This wheel takes the drive from a worm and passes it to a dog clutch; with the clutch out, its shaft must turn freely inside it. All positions are from the wheel's mid-plane.

The worm is hardened steel, single start, right-hand, module 1.25, 20° pressure angle, 19.5 mm pitch and 21.9 mm outside diameter. It turns at 1,400 rpm, 32.25 mm from the wheel's axis, and the ratio is 36:1. The shaft is 21.94 mm. Its collar stands 8 mm in front; a circlip, 29.4 mm across its lugs, lies from 5.1 to 6.3 mm behind.

The clutch comes from behind. It has six dogs, 7.6 mm wide and reaching out to a radius of 20.5 mm, round a 30.2 mm boss. Dogs and boss end 7 mm behind the mid-plane when engaged, and draw back 4.2 mm.

Torque is 13 N m at peak thrust and up to 20 N m in a stall, at every run's end. Grease-packed. 16,000 a year.

A hardened worm sliding at 1.4 m/s wants bronze against it, so I turn the wheel from phosphor bronze bar and hob its 36 teeth. The rim is 10 mm wide and throated to a radius of 8.5 mm, so the teeth wrap the worm and bear along a line; plain teeth would touch at a point under the stall load. The hob has to match the worm and feed in radially.

Behind the rim stands a ring, 31 mm inside and 41 mm outside, with six slots 8 mm wide and 2.9 mm deep. The dogs enter 2.5 mm and keep 0.4 mm at the bottom. With all six bearing, 20 N m gives 1,110 N on 75 mm², about 15 MPa. The ring's bore also clears the circlip.

A short hub lengthens the 22 mm bore to 12.9 mm, which steadies the wheel on its shaft. It ends 0.1 mm short of the collar.

CAD program (FreeCAD, mm):

```python
"""Worm wheel. Throated: its teeth wrap the worm and bear along a line, with 230 MPa at the running thrust and 330 at the peak.

The wheel's mid-plane lies at z = 53; its front, toward the shaft's collar, looks to +z.
"""

import math
import FreeCAD as App
import Part
from FreeCAD import Vector

LEAD_IN = 0.5
END_PLAY = 0.1
MODULE, WHEEL_TEETH, PRESSURE_ANGLE, BACKLASH = 1.25, 36, 20, 0.1
WORM_PITCH_D = 19.5
WORM_Y = 53
WORM_LEAD = math.pi * MODULE
WORM_ANGLE = math.degrees(math.atan(MODULE / WORM_PITCH_D))
WHEEL_PITCH_D = MODULE * WHEEL_TEETH
WHEEL_D, WHEEL_RIM_D = WHEEL_PITCH_D + 2 * MODULE, 49  # in the throat and beside it
HOB_R = WORM_PITCH_D / 2 + 1.25 * MODULE
CENTRES = (WHEEL_PITCH_D + WORM_PITCH_D) / 2
HUB_BORE = 22
WHEEL_W, WHEEL_HUB_D, WHEEL_BORE_Y, WHEEL_FRONT_Y = 10, 32, 48, 61
WHEEL_Y = WORM_Y - WHEEL_W / 2
DOG_Y, DOG_RING_D, DOG_RING_BORE, DOGS, DOG_SLOT_W, DOG_H, DOG_PLAY = 43.5, 41, 31, 6, 8, 2.5, 0.4


def tan(degrees):
    return math.tan(math.radians(degrees))


def polar(r, degrees):
    return r * math.cos(math.radians(degrees)), r * math.sin(math.radians(degrees))


def hob_rise(z):
    """How far the hob, sunk into the wheel's middle, stands back at z beside it."""
    return HOB_R - math.sqrt(HOB_R**2 - z**2)


def tooth_gap(z):
    """The involute gap toward +y, at z from the wheel's middle."""
    rise, pitch, angle = hob_rise(z), WHEEL_PITCH_D / 2, math.radians(PRESSURE_ANGLE)
    root, out, middle = pitch - 1.25 * MODULE + rise, WHEEL_D / 2 + 0.3 + rise, 90 + math.degrees(z * tan(WORM_ANGLE) / pitch)

    def half_gap(r):
        involute = lambda a: math.tan(a) - a
        width = WORM_LEAD / 2 + BACKLASH - 2 * rise * math.tan(angle)
        return math.degrees(width / WHEEL_PITCH_D - involute(angle) + involute(math.acos(min(pitch * math.cos(angle) / r, 1))))

    left, right = ([Vector(*polar(r, middle + way * half_gap(r)), WORM_Y + z) for r in (root, (root + out) / 2, out)] for way in (1, -1))
    return Part.Wire([
        Part.Arc(*left).toShape(),
        Part.LineSegment(left[-1], right[-1]).toShape(),
        Part.Arc(*right[::-1]).toShape(),
        Part.LineSegment(right[0], left[0]).toShape(),
    ])


THROAT_R = CENTRES - WHEEL_D / 2

front, bore, ring, inner, hub, rim = WHEEL_FRONT_Y - END_PLAY, HUB_BORE / 2, DOG_RING_D / 2, DOG_RING_BORE / 2, WHEEL_HUB_D / 2, WHEEL_RIM_D / 2
gap = Part.makeLoft([tooth_gap(k * (WHEEL_W + 0.4) / 6) for k in range(-3, 4)], True, False, False, 8)

points = [(inner, DOG_Y), (ring, DOG_Y), (ring, WHEEL_Y), (rim, WHEEL_Y), (rim, WHEEL_Y + WHEEL_W), (hub, WHEEL_Y + WHEEL_W), (hub, front), (bore + LEAD_IN, front), (bore, front - LEAD_IN),
          (bore, WHEEL_BORE_Y), (inner, WHEEL_BORE_Y)]
profile = Part.Face(Part.makePolygon([Vector(x, 0, z) for x, z in points + points[:1]]))
wheel = profile.revolve(Vector(0, 0, 0), Vector(0, 0, 1), 360)
wheel = wheel.cut(Part.makeTorus(CENTRES, THROAT_R, Vector(0, 0, WORM_Y)))

wheel = wheel.cut([gap.rotated(Vector(0, 0, 0), Vector(0, 0, 1), k * 360 / WHEEL_TEETH) for k in range(WHEEL_TEETH)])

slot = Part.makeBox(ring - inner + 4, DOG_SLOT_W, DOG_H + DOG_PLAY, Vector(inner - 2, -DOG_SLOT_W / 2, DOG_Y))
wheel = wheel.cut([slot.rotated(Vector(0, 0, 0), Vector(0, 0, 1), k * 360 / DOGS) for k in range(DOGS)])

result = wheel.removeSplitter()
Part.show(result)
```
